Cloth is carried under a belt that runs round wheels beside an upright plate. This cover keeps fingers and cloth off the belt's front end and upper run. Sizes in mm; y runs back from the centre of the plate's rounded nose, heights are above the table.
- Plate: 10 thick, top edge at 66.5. In front it ends in a radius of 31.5 about y 0, height 35. From y 353 the edge slopes down at 18.3°.
- M3 threads in the top edge at y 63 and 308.
- Belt: 32 wide, starting 6 inside the plate's inner face. Its top is at 62.4 as far as y 338; there it bends down over a second wheel and falls at 20.4°, below the plate's slope.
- Front wheel with belt: radius 31.2 about y 12, height 31.2; it slides 4 each way for tension.
- Cloth enters under the nose.
- Belt speed up to 16 m/min.
- Two per machine, 40 a year.

The cover follows the plate's edge: round the nose, along the top, down the slope. One strip of sheet can do that. It is 1.5 mm stainless steel 304, which cloth can rub without wearing off a coating.

The strip is 48 mm wide: 10 for the plate, 6 for the gap and 32 for the belt. It is laser-cut flat, bent once for the slope, which it covers for 70 mm, and rolled at the nose to the plate's 31.5 mm radius.

The roll goes through 145° and stops 8 mm above the table, so cloth enters freely, but so does a fingertip. ISO 13857 asks for 20 mm behind a slot of 8 mm; here the belt comes down to that height 10 mm behind the lip, or 6 mm with the wheel slid forward, and can draw the finger in. Before the cover is made, the roll must be changed to end at 135°, and the strip to run straight on from there, at 45°, to 4 mm above the table. The plate itself stands 3.5 mm above the table, so cloth still enters, and the strip stays close to the plate's edge and leaves no gap for a finger beside it. From the front, the belt is then at least 3 mm behind the strip, even with the wheel slid forward; behind a slot of 4 mm, 2 mm is enough. Inside, the belt has 4 mm above it. In front it has 12 mm, and still 8 mm with the wheel slid fully forward; at the lower lip it has 6 and 3 mm.

Two 3.4 mm holes, 5 mm from the outer edge, meet the threads in the plate. The inner edge hangs free, so a hard push there can bend it toward the belt. It ends flush with the belt, so that side is open: a finger can reach the belt there and be drawn under it. Before the belt runs, a separate side guard, slotted for the wheel's axle and its travel, must close that side.

The model, in CadQuery:

```python
"""Right nose cover."""

import math
import cadquery as cq

CLEAR = {3: 3.4, 4: 4.5, 5: 5.5, 6: 6.6, 8: 9, 10: 11}
SHEET_T = 1.5
BELT_X = 16
SIDE_X = 54
SIDE_T = 10
GROUP_HALF = SIDE_X + SIDE_T
NOSE_Y = -558
NOSE_R = 31.5
SIDE_TOP = 66.5
WAIST_Z = 40
FRONT_RAMP = (-205, -125)
FRONT_COVER_SCREWS = (-495, -250)


def polar(point, length, angle):
    return point[0] + length * math.cos(math.radians(angle)), point[1] + length * math.sin(math.radians(angle))


def heading(start, end):
    return math.degrees(math.atan2(end[1] - start[1], end[0] - start[0]))


NOSE = (NOSE_Y, SIDE_TOP - NOSE_R)
COVER_W, NOSE_WRAP, RAMP_COVER = GROUP_HALF - BELT_X, 145, 70
RAMP_ANGLE = heading((FRONT_RAMP[0], SIDE_TOP), (FRONT_RAMP[1], WAIST_Z))


def make_right_nose_cover():
    """x = 0 is its outer edge and z = 0 the table; y = 0 lies 558 behind the centre of the nose."""
    inner, outer = SHEET_T, 2 * SHEET_T  # radii of the bend at the ramp
    bend = (FRONT_RAMP[0] - inner * math.tan(math.radians(-RAMP_ANGLE / 2)), SIDE_TOP - inner)
    ramp_end = polar((FRONT_RAMP[0], SIDE_TOP), RAMP_COVER, RAMP_ANGLE)

    cover = (
        cq.Workplane("YZ")
        .moveTo(*polar(NOSE, NOSE_R, 90 + NOSE_WRAP))
        .threePointArc(polar(NOSE, NOSE_R, 90 + NOSE_WRAP / 2), (NOSE_Y, SIDE_TOP))
        .lineTo(bend[0], SIDE_TOP)
        .threePointArc(polar(bend, inner, 90 + RAMP_ANGLE / 2), polar(bend, inner, 90 + RAMP_ANGLE))
        .lineTo(*ramp_end)
        .lineTo(*polar(ramp_end, SHEET_T, 90 + RAMP_ANGLE))
        .lineTo(*polar(bend, outer, 90 + RAMP_ANGLE))
        .threePointArc(polar(bend, outer, 90 + RAMP_ANGLE / 2), (bend[0], SIDE_TOP + SHEET_T))
        .lineTo(NOSE_Y, SIDE_TOP + SHEET_T)
        .threePointArc(
            polar(NOSE, NOSE_R + SHEET_T, 90 + NOSE_WRAP / 2),
            polar(NOSE, NOSE_R + SHEET_T, 90 + NOSE_WRAP),
        )
        .close()
        .extrude(-COVER_W)
    )
    screws = (
        cq.Workplane("XY", origin=(0, 0, SIDE_TOP))
        .pushPoints([(-SIDE_T / 2, y) for y in FRONT_COVER_SCREWS])
        .circle(CLEAR[3] / 2)
        .extrude(SHEET_T)
    )
    return cover.cut(screws)


result = make_right_nose_cover()
```
